This panel closes the opening low in the back of a driverless truck and carries the rear safety scanner. A fitter takes it off to reach the drive wheel.

Heights are from the floor, widths from the centreline, in mm.

- Opening: ±259 wide, from the chassis floor at 100 up to a door whose edge is at 338.
- Two posts behind it have M6 threads at ±218, heights 118 and 316. Their faces lie 6 inside the body's rear face, and the panel should finish flush with the body.
- Scanner: 0.65 kg, sits on the outside, with M5 threads at ±25, height 160. Its 6 mm lead leaves at height 170 on the centreline.
- The scanner must keep its aim when the panel is knocked or refitted.
- Indoor use; 120 a year.

Flush fitting against posts set 6 mm back gives the thickness directly: a flat 6 mm plate. That is also stiff enough to hold a 0.65 kg scanner steady without ribs or bends. S235 is strong enough, and laser cutting gives the outline and the holes.

The plate is 514 mm wide and 233 mm high. It leaves 2 mm at each side and at the floor, and 3 mm below the door, so it comes out without scraping paint. The corners have a 3 mm radius.

Four 6.6 mm holes near the corners take the M6 screws. The scanner is held from behind through two 5.5 mm holes, so its screws can't be undone from outside. A 14 mm hole passes the lead with room to spare.

CAD program (CadQuery, mm):

```python
"""Service panel, drawn lying on its outer face: X runs to the truck's left from the centreline, Y up from the floor, Z into the truck."""

import cadquery as cq

SIDES = (-1, 1)  # right, left
SHELL_T = 6
BASE_Z = 60
BASE_T = 40
FLOOR_Z = BASE_Z + BASE_T
SILL_Z = 335
PANEL_HALF = 259
DOOR_GAP = 2
PANEL_SCREW_Y = 218
PANEL_SCREWS = [(s * PANEL_SCREW_Y, z) for s in SIDES for z in (118, 316)]
SCANNER_SCREWS = [(-25, 160), (25, 160)]
SCANNER_LEAD_Z = 170
THREADS = {3: (0.5, 2.5, 3.4, 5.5, 2, 2.4), 4: (0.7, 3.3, 4.5, 7, 2.8, 3.2), 5: (0.8, 4.2, 5.5, 8, 3.5, 4.7), 6: (1, 5, 6.6, 10, 4, 5.2), 8: (1.25, 6.8, 9, 13, 5.3, 6.8),
           10: (1.5, 8.5, 11, 16, 6.4, 8.4), 12: (1.75, 10.2, 13.5, 18, 7.5, 10.8), 16: (2, 14, 17.5, 24, 10, 14.8), 20: (2.5, 17.5, 22, 30, 12.5, 18)}
CLEAR = {size: row[2] for size, row in THREADS.items()}

result = (
    cq.Workplane("XY", origin=(0, FLOOR_Z + DOOR_GAP, 0))
    .box(2 * (PANEL_HALF - DOOR_GAP), SILL_Z - FLOOR_Z - DOOR_GAP, SHELL_T, centered=(True, False, False))
    .edges("|Z")
    .fillet(3)
    .faces(">Z")
    .workplane(origin=(0, 0, 0))
    .pushPoints(PANEL_SCREWS)
    .hole(CLEAR[6])
    .pushPoints(SCANNER_SCREWS)
    .hole(CLEAR[5])
    .pushPoints([(0, SCANNER_LEAD_Z)])
    .hole(14)  # cable way
)
```
